On the inboard side of a motorcycle's right footrest hanger, a small part must hold the brake light switch and anchor the pedal's return spring. Its datum is a tapped M6 hole in the hanger's flat face; along the line from there towards the pedal, the spring's 1.6 mm wire hooks on 9 mm away, 5.25 mm to the rear of that line and 10 mm inboard, and the switch's M12 body points the same way, centred 25 mm inboard. The spring pulls with up to 66 N each time the pedal is pressed, in rain and road dirt, and 300 brackets are made a year.

One angle of stainless 304 sheet serves both jobs. It is laser cut from 1.9 mm sheet and bent once, to an inner radius of one thickness, and needs no coating.

The foot is 13 mm wide and rounded about a 6.6 mm screw hole. The ear turns inboard 9 mm from the screw, which leaves the washer clear of the bend. At 25 mm it widens to a 20 mm ring with a 12.2 mm hole for the switch.

The spring hooks round a 2.5 mm web beside a 4.5 mm hole, low on the ear. That keeps the bending small: 66 N x 9 mm is 0.6 Nm, or about 75 MPa in the 13 x 1.9 mm section, against a yield above 200. The spring's line passes about 6 mm from the screw's axis, so it turns the foot with only 0.4 Nm, which the friction under a single M6 screw holds.

The model, in FreeCAD:

```python
"""Switch bracket. Screwed to the right hanger at the origin; its ear holds the switch and the pedal spring."""

import math

import FreeCAD as App
import Part
from FreeCAD import Vector

M6_CLEAR = 6.6
HOOK_HOLE_D, HOOK_WEB = 4.5, 2.5  # the pedal spring's hook lies round this web
SPRING_IN = 10
BRACKET_T, BRACKET_W, BRACKET_EAR = 1.9, 13, 9
SWITCH_HOLE_D, SWITCH_RING_R, SWITCH_IN = 12.2, 10, 25  # for the M12 body of the motorcycle's brake light switch
BRACKET_HOOK = Vector(BRACKET_EAR, (BRACKET_W - HOOK_WEB) / 2, SPRING_IN)
X_AXIS = Vector(1, 0, 0)


def strip(x, z, t, r, width):
    """Sheet bent to an inner radius r; its ear stands at x and ends at z."""
    y = -width / 2

    def bend(radius):
        """Quarter circle about the centre of the bend, from the base up to the ear."""
        cx, cz = x - r, t + r
        d = radius * math.sqrt(0.5)
        return Part.Arc(
            Vector(cx, y, cz - radius),
            Vector(cx + d, y, cz - d),
            Vector(cx + radius, y, cz),
        ).toShape()

    lower = Part.makePolygon([Vector(x - r, y, t), Vector(0, y, t), Vector(0, y, 0), Vector(x - r, y, 0)])
    upper = Part.makePolygon([Vector(x + t, y, t + r), Vector(x + t, y, z), Vector(x, y, z), Vector(x, y, t + r)])
    profile = Part.Wire(lower.Edges + [bend(t + r)] + upper.Edges + [bend(r)])
    return Part.Face(profile).extrude(Vector(0, width, 0))


def hook_hole(hook):
    """The middle of the hole beside the web at hook."""
    return hook - Vector(0, (HOOK_WEB + HOOK_HOLE_D) / 2, 0)


switch = Vector(BRACKET_EAR, 0, SWITCH_IN)
base = Part.makeCylinder(BRACKET_W / 2, BRACKET_T)
ring = Part.makeCylinder(SWITCH_RING_R, BRACKET_T, switch, X_AXIS)

result = (
    strip(BRACKET_EAR, SWITCH_IN, BRACKET_T, BRACKET_T, BRACKET_W)
    .fuse(base)
    .fuse(ring)
    .cut(Part.makeCylinder(M6_CLEAR / 2, BRACKET_T))
    .cut(Part.makeCylinder(SWITCH_HOLE_D / 2, BRACKET_T, switch, X_AXIS))
    .cut(Part.makeCylinder(HOOK_HOLE_D / 2, BRACKET_T, hook_hole(BRACKET_HOOK), X_AXIS))
    .removeSplitter()
)
Part.show(result)
```
